Please design the rotor blade for the first compressor stage. Twenty-four stand round the wheel, 15 degrees apart, and draw in 850 kg/s of outside air, which arrives at about 180 m/s along the shaft. The wheel turns at 3,000 rpm.

Radii are from the shaft axis, lengths from the wheel's front face. The wheel's seat is at radius 611 mm and 260 mm long. Its dovetail slots run parallel to the shaft and are closed at the rear. A ring clamped to the wheel's front face shuts them in front, up to radius 606 mm. A slot is 52.4 mm wide down to 10 mm below the seat, widens to 88.4 mm at 42 mm, and ends at 56.2 mm. The air's inner wall, which the blade must continue, rises from radius 633 mm in front to 669 mm at the rear. The casing falls from 1,337 to 1,297 mm; leave 3 mm to it when cold.

At speed the first bending frequency must keep a tenth away from 100 Hz. Rain and salt get in. We need 288 a year.

Long, fast and wet: the blade needs strength and resistance to rust together, so it is milled from 17-4PH stainless, root and airfoil in one piece.

The airfoil is some 660 mm high with a 258 mm chord. Its foot moves at 204 m/s and its tip at 413 m/s, while the air keeps its 180 m/s, so the air's direction turns by some 18 degrees from foot to tip. The blade twists by about 25 degrees: the other 7 come mostly from its foot being more curved, which lays the chord there closer to the shaft's line.

It thins from about 24 mm at the foot to 8 mm at the tip. That takes weight from where it pulls hardest, and tunes the bending frequency to an estimated 90 Hz at speed, still to be measured. The airfoil pulls with 14.2 kg x 0.93 m x (314 rad/s)² = 1.30 MN, or about 320 MPa over the foot's 4,100 mm².

With the platform, 2.2 MN passes through the dovetail's neck. At 52 x 260 mm it sees about 160 MPa. The root has 0.2 mm of play a side, to slide in. The platform's top is flat across and follows the wall's slope; it spans 14.9 degrees, so neighbours do not touch.

Sharp inside corners at the airfoil's foot and the dovetail's neck would start cracks: at the foot, the 320 MPa would rise at least threefold, to 960 MPa. So the foot has a 10 mm fillet, cut off at the platform's edges, and the neck has 3 mm in its corners, under the platform and above the flanks. The program draws the foot's fillet in four chords; a ball cutter mills it round. Square slot edges would foul the neck's fillets, so the wheel's designer is asked to round them to 4 mm, both at the seat and 10 mm below it.

The foot's fillet also stiffens the blade, and 90 Hz is already the limit. It spares the lowest 4 mm of the 660 their bending, which is 3.4 times the mean there: 3.4 x 4/660 = 2%. The airfoil is therefore 3% thinner than it could be without the fillet. That takes 1 - 0.97² = 6% off a flat section's stiffness for its weight, and some 5% off this curved one's, so the estimate stays within 90 Hz.

The part in build123d (millimetres):

```python
"""First blade, upright. Its platform is flat, and follows the hub's slope.

x runs along the shaft's axis toward the inlet, and z away from the shaft. The wheel's front face is at x = 3540.
"""

from math import cos, radians, tan
from build123d import *

class Row:
    """A row of airfoils. Thickness and camber are parts of the chord; twist is added to the stagger at the tip."""
    def __init__(self, x, width, count, stagger=0, twist=0, thick=0.09, camber=0.06, fill=0.86, taper=0.5):
        self.x, self.width, self.count = x, width, count
        self.stagger, self.twist, self.thick, self.camber = stagger, twist, thick, camber
        self.fill = fill  # the airfoil's share of the width
        self.taper = taper  # what a twisted one keeps of its thickness at the tip


class Slots:
    """Like slots along the shaft; the outline is that of an upright one."""
    def __init__(self, outline, front, rear, angles):
        self.outline, self.front, self.rear, self.angles = outline, front, rear, angles


def clock(angle):
    return Rot(angle - 90, 0, 0)


def spaced(count, first=None):
    """Even clock angles, from +y toward +z. Unless given, the first is half a step from +y."""
    return [(180 / count if first is None else first) + 360 * k / count for k in range(count)]


def span(u0, u1, v0, v1):
    return [(u0, v0), (u1, v0), (u1, v1), (u0, v1)]


def both_ends(points, middle=0):
    """A half outline and its image across the second axis."""
    return [*[(middle + u, v, *r) for u, v, *r in points], *[(middle - u, v, *r) for u, v, *r in reversed(points)]]


def radius_at(line, x):
    """The radius at x of a wall that is listed from front to rear."""
    (x0, r0), (x1, r1) = next((pair for pair in zip(line, line[1:]) if x >= pair[1][0]), line[-2:])
    return r0 + (r1 - r0) * (x - x0) / (x1 - x0)


def stretch(line, front, rear, off=0):
    """That wall from front to rear, moved outward by off."""
    return [(x, radius_at(line, x) + off) for x in (front, *[x for x, _ in line if rear < x < front], rear)]


PLAY = 0.2
TIP = [(3900, 1340), (3560, 1340), (2200, 1130), (1370, 1050), (60, 1000)]
HUB = [(3900, 630), (3560, 630), (2200, 820), (1370, 875), (60, 910)]
TIP_GAP = 3
BLADES = {1: Row(3410, 260, 24, 30, 28, 0.097, -0.05, taper=0.3), 2: Row(2920, 170, 32, 34, 22, 0.13, -0.05, taper=0.25),
          3: Row(2572, 130, 40, 38, 16, 0.09, -0.05),
          **{stage: Row(x, width, count, 45, camber=-0.06) for stage, (x, width, count) in enumerate(
              [(2270, 110, 48), (2020, 100, 52), (1795, 90, 56), (1450, 90, 56), (1215, 76, 64), (1040, 70, 64),
               (875, 66, 68), (660, 60, 72), (510, 60, 72), (360, 60, 72), (210, 60, 72)], 4)}}
PLATFORM = 22
FOOT_FILLET = 10  # between the airfoil and the platform
DOVETAIL = [(12, 6), (12, -4), (21, -20), (21, -26)]  # under each airfoil: half width, height over the wheel's seat
FIRST_DOVETAIL = [(32, 6), (32, -0.5), (26, -0.5, 3), (26, -10, 3), (44, -42), (44, -56)]  # the neck's corners are rounded, under the platform and above the flanks
CLAMP_R = 510


def section(points, plane=Plane.XY):
    """A closed outline; a third number rounds that corner."""
    with BuildSketch(plane) as sketch:
        Polygon(*[p[:2] for p in points], align=None)
        for u, v, r in (p for p in points if len(p) == 3):
            fillet(sketch.vertices().sort_by_distance((u, v, 0))[0], r)
    return sketch.sketch


def airfoil(chord, thick, camber, place, sharp=False, over=0):
    """Two arcs, a nose toward +x and a blunt tail, about the middle of the camber line. The nose is round, or a narrow flat if sharp.
    The whole outline is moved outward by over."""
    nose, tail, half = [part + over for part in (thick / (20 if sharp else 5), max(thick / 14, 0.6), thick / 2)]
    front, rear = chord / 2 - thick / 5 + over, -chord / 2 - over
    centre, ahead = Vector(front, -camber), Vector(chord, -4 * camber).normalized() * nose
    back, belly = [centre + ahead.rotate(Axis.Z, turn) for turn in (90, -90)]
    with BuildSketch(Plane(place)) as sketch:
        with BuildLine():
            ThreePointArc(back, (0, half), (rear, tail - camber))
            Line((rear, tail - camber), (rear, -tail - camber))
            ThreePointArc((rear, -tail - camber), (0, -half), belly)
            if sharp:  # transonic
                Line(belly, back)
            else:
                ThreePointArc(belly, centre + ahead * 0.7, back)
        make_face()
    return sketch.sketch


def bevelled(points):
    """Far from the shaft, small fillets of a section are drawn as bevels"""
    corners = []
    for before, here, after in zip(points[-1:] + points[:-1], points, points[1:] + points[:1]):
        if len(here) == 2 or here[2] > 100 or here[1] < CLAMP_R:
            corners.append(here)
            continue
        ways = [(Vector(*p[:2]) - Vector(*here[:2])).normalized() for p in (before, after)]
        leg = round(0.6 * here[2] / tan(radians(ways[0].get_angle(ways[1]) / 2)))
        corners += [(here[0] + way.X * leg, here[1] + way.Y * leg) for way in ways]
    return corners


def ring(points, arc=360, start=0, mode=Mode.ADD):
    """A section turned about the shaft, from a clock angle on."""
    revolve(section(bevelled(points), Plane(Rot(start, 0, 0))), Axis.X, arc, mode=mode)


def to_axis(wall):
    return [*wall, (wall[-1][0], 0), (wall[0][0], 0)]


def faces_of(row):
    return row.x + row.width / 2, row.x - row.width / 2


def seat_r(stage):
    return round(radius_at(HUB, faces_of(BLADES[stage])[0])) - PLATFORM


def root(form, r, play=0, channel=0):
    """The outline (y, z) of a dovetail or fir tree on a wheel of radius r."""
    *flank, (w, floor) = [(w + play, r + h, *corner) for w, h, *corner in form]
    return both_ends([*flank, (w, floor - play - channel, channel) if channel else (w, floor - play)])


def blade_slots(stage, play=PLAY):
    form = FIRST_DOVETAIL if stage == 1 else DOVETAIL
    return Slots(root(form, seat_r(stage), play), *faces_of(BLADES[stage]), spaced(BLADES[stage].count))


def roots(slots, mode):
    with BuildPart(mode=Mode.PRIVATE) as one:
        extrude(section(slots.outline, Plane.YZ.offset(slots.rear)), slots.front - slots.rear)
    with Locations(*map(clock, slots.angles)):
        add(one.part, mode=mode)


def chord_of(row):
    return row.width * row.fill / cos(radians(row.stagger))


def profile_at(row, z, share=0, slope=0, over=0):
    """An airfoil's section at this height, and this share of the way to the tip. A twisted one's tip is thinner, and has half the camber."""
    chord, thick, camber, turn = chord_of(row), 1 - share * (1 - row.taper), 1 - share / 2, share * row.twist
    place = Pos(row.x, 0, z) * Rot(0, slope, 0) * Rot(0, 0, row.stagger + turn)
    return airfoil(chord, chord * row.thick * thick, chord * row.camber * camber, place, row.twist > 0, over)


def foot(row, low, high):
    """Sections along the platform's slope, from just under its top to the airfoil: the fillet, drawn in four chords. A ball cutter mills it round."""
    (front, rear), top = faces_of(row), radius_at(HUB, row.x)
    slope = Vector(1, 0).get_angle(Vector(front - rear, radius_at(HUB, rear) - radius_at(HUB, front)))
    share = (top + FOOT_FILLET - low) / (high - low)
    return [profile_at(row, top - 0.2 + FOOT_FILLET * (1 - cos(radians(90 - a))), share, slope, FOOT_FILLET * (1 - cos(radians(a))))
            for a in (90, 67.5, 45, 22.5, 0)]


def blade(row, inner, outer):
    """One upright airfoil between two walls."""
    low, high = min(r for _, r in inner) - 30, max(r for _, r in outer) + 5
    with BuildPart() as piece:
        if row.twist:
            loft([*foot(row, low, high), profile_at(row, high, 1)], ruled=True)
        else:
            extrude(profile_at(row, low), high - low)
        ring(inner + outer[::-1], 180, mode=Mode.INTERSECT)
    return piece.part


row, (front, rear), slots, arc = BLADES[1], faces_of(BLADES[1]), blade_slots(1, 0), 360 / BLADES[1].count - 0.1
foil = blade(row, stretch(HUB, front + 10, rear - 10, -8), stretch(TIP, front + 10, rear - 10, -TIP_GAP))
with BuildPart() as piece:
    extrude(section(to_axis(stretch(HUB, front + 1, rear - 1)), Plane.XZ), HUB[0][1], both=True)
    add(foil)
    # the platform's edges, which cut off the foot's fillet too
    ring(span(front, rear + 0.1, seat_r(1) + PLAY, TIP[0][1]), arc, 90 - arc / 2, Mode.INTERSECT)
    roots(Slots(slots.outline, slots.front, slots.rear + 0.1, [90]), Mode.ADD)

result = piece.part
```
